A box of electronics, about 45 kg, stands on two steel posts above a driverless truck. Each post needs a head that the box bolts down to.

Taken from the post's axis, with forward away from the mast and inward toward the truck's middle:
- The post is a mild steel tube, 50 mm along the truck and 80 across.
- The box's floor is 4 mm thick. Its 9 mm holes lie 49 mm forward and 75 inward, 49 forward and 20 outward, and 6 backward and 75 inward.
- M8 screws come from inside the box. Nothing may stand out beyond the post's rear and outer faces.
- A cable bundle in a 30 mm grommet comes up one of the posts, 2 mm forward of its axis.

The box's weight acts 100 mm forward and 200 mm up, and the truck brakes at 0.5 g. The other post is the mirror image. 200 a year.

Each head carries half the box, 221 N. Its overhang gives 22 N m, and braking adds 110 N × 200 mm = 22 N m. Across the 55 mm between the front and rear screws, that is 0.8 kN, little for an M8.

The head is a flat S235 plate, 89 × 138 × 8 mm, laser-cut and welded on the tube's end. It ends flush with the post's rear and outer faces, and reaches forward and inward to the screws. All three screws lie outside the tube.

At 8 mm the plate gives an M8 thread one diameter of depth, so no nuts have to be held under it while the screws are turned inside the box. The threads are cut after welding, in a jig, so that both posts match the box.

The plate is flat and threaded right through, so turned over it serves the other post. A 30 mm hole takes the cables' grommet.

CAD program (CadQuery, mm):

```python
"""Post flange. The post's axis is at x = -536, y = 360; forward is -x and inward is -y. z is 0 at half the plate's thickness."""

import cadquery as cq

BODY_Y = 400
POST_X = -538
POST = (50, 80)
POST_FRONT = -561
FLANGE_T = 8
FLANGE_BOLTS = [(-585, 285), (-585, 380), (-530, 285)]
POST_LEAD = (POST_X, 360)

flange = (
    cq.Workplane("XY", origin=(-600, 262, -FLANGE_T / 2))
    .box(POST_FRONT + POST[0] + 600, BODY_Y - 262, FLANGE_T, centered=False)
    .edges("|Z")
    .fillet(4)
    .faces(">Z")
    .workplane(origin=(0, 0, 0))
    .pushPoints(FLANGE_BOLTS)
    .hole(8)
    .pushPoints([POST_LEAD])
    .hole(30)
)

result = flange
```
